Two flap valves lie on the flat top of an oil-sealed vacuum pump. They seal better under oil, so we want a pool kept over both, whatever the sump level.

The top is machined iron, 72 mm wide. Places are given as forward from the drive plate / across from the shaft, in mm:
- Valves: centred at 26.5 and 65 forward, each 10 wide, from −17 to +33 across. Their screw heads stand 5.8 high.
- Inlet pipe: 16 diameter, at 13/+21.
- Ballast tube: 10 diameter, at 83/−22, to stay outside the pool.
- Two M4 threads: at 44/+21 and 44/+29. A splash baffle with a foot 18 wide shares their screws and sits on your part.
- A 10 mm screw head at +32 across covers the first 6 mm forward, 6.5 above the top.

Besides the screws' clamping, the only load is the oil's own depth, at about 80 °C. Quantity: 3,000 a year.

The dam only has to hold back a few millimetres of oil, so a flat frame is enough. It is laser cut from 6 mm aluminium plate and tumbled, with no bends or joints. At 6 mm it stands above the 5.8 mm screw heads and still passes under the drive plate's screw head with 0.5 mm to spare.

The pool measures 52 × 66.5 mm inside walls 4 mm wide. It takes in the inlet pipe as well as the valves, because only about 0.5 mm separates the pipe from the nearer valve and no wall would fit there. The ballast tube stays outside. On the screw side the wall overhangs the iron by 1.5 to 2 mm, but still rests on about 2 mm of it.

A tongue 18 mm wide reaches in from that wall between the valves. Its two 4.5 mm holes take the M4 screws, and its top gives the baffle's foot a flat seat.

The model, in CadQuery:

```python
"""Valve dam. Holds the oil that leaves the exhaust valve in a pool over both reeds, whatever the level in the sump.

x runs across from the shaft, and y forward from the line of the two M4 screws, 44 mm forward of the drive plate. z = 0 is the iron top.
The constants in _X are places along the shaft from the drive plate's rear face, 12 mm behind its front, and are negative forward.
"""

import cadquery as cq

DRIVE_T = 12
HIGH_T = 32
MIDDLE_T = 24
HIGH_X = -DRIVE_T - HIGH_T
MIDDLE_X = HIGH_X - MIDDLE_T
REED_SCREWS = (21, 29)
REED_ROOT = 15
POOL_X = (-83, -16.5)
POOL_U = (-18.5, 33.5)
DAM_T = 6
DAM_WALL = 4
BAFFLE_X = MIDDLE_X + MIDDLE_T / 2
BAFFLE_FOOT = 18

length, width = POOL_U[1] - POOL_U[0], POOL_X[1] - POOL_X[0]
center = (sum(POOL_U) / 2, BAFFLE_X - sum(POOL_X) / 2)
foot_length = POOL_U[1] + DAM_WALL - REED_ROOT - 1

pool = (
    cq.Workplane("XY")
    .center(*center)
    .rect(length, width)
    .extrude(DAM_T)
    .edges("|Z")
    .fillet(1)
)

foot = (
    cq.Workplane("XY")
    .center(REED_ROOT + foot_length / 2, 0)
    .rect(foot_length, BAFFLE_FOOT)
    .extrude(DAM_T)
    .edges("|Z")
    .fillet(2)
)

dam = (
    cq.Workplane("XY")
    .center(*center)
    .rect(length + 2 * DAM_WALL, width + 2 * DAM_WALL)
    .extrude(DAM_T)
    .edges("|Z")
    .fillet(DAM_WALL)
    .cut(pool)
    .union(foot)
    .faces(">Z")
    .workplane(origin=(0, 0, 0))
    .pushPoints([(u, 0) for u in REED_SCREWS])
    .hole(2 * 2.25)
)

result = dam
```
